A cylinder rod has to hang from a welded beam in a grab, and this block is what it hangs from. Datum: the rod's nominal axis.
- The beam's two side plates stand 155 mm either side and carry the block; along them there are 170 mm of plate on one side of the axis and 150 mm on the other.
- Four M20 screws on a 50 mm circle come down through the block into the rod's end. Ball-seated rings, 120 mm across, sit on its upper and lower faces.
- The rod pulls down with 412 kN; the screws clamp with 760 kN.
- The rod may settle up to 5 mm off its nominal axis before the screws are tightened.
- Made for 40 grabs a year, two in each.

Treated as a beam 310 mm long with the pull at its middle, the block sees at most 206 kN x 155 mm = 32 kN m. I make it 240 mm wide and 100 mm thick. Two screw holes in line leave 180 mm of width, so the section modulus is 180 x 100² / 6 = 300,000 mm³ and the stress 106 MPa. S355 carries that and welds to the sides.

The holes are 30 mm for 20 mm screws, which gives the rod its 5 mm in every direction. Otherwise the faces stay plain, so that the ball-seated rings can slide on them.

The outline is flame-cut, since the plate is thick and its edges only meet welds. The four holes are then drilled in a jig.

The model, in OpenSCAD:

```openscad
// Crosshead.

$fn = 96;

BLOCK_X = 155;
CROSSHEAD_T = 100;
ROD_SCREWS = 4;
ROD_PCD = 50;
ROD_FLOAT = 5;

CROSSHEAD_W = 240;
CROSSHEAD_HOLE_D = 20 + 2 * ROD_FLOAT;

module bolt_circle(pcd, count) {
    for (k = [0 : count - 1])
        rotate((k + 0.5) * 360 / count)
            translate([pcd / 2, 0])
                children();
}

module crosshead() {
    linear_extrude(height = CROSSHEAD_T)
        difference() {
            square([2 * BLOCK_X, CROSSHEAD_W], center = true);
            bolt_circle(ROD_PCD, ROD_SCREWS)
                circle(d = CROSSHEAD_HOLE_D);
        }
}

crosshead();
```
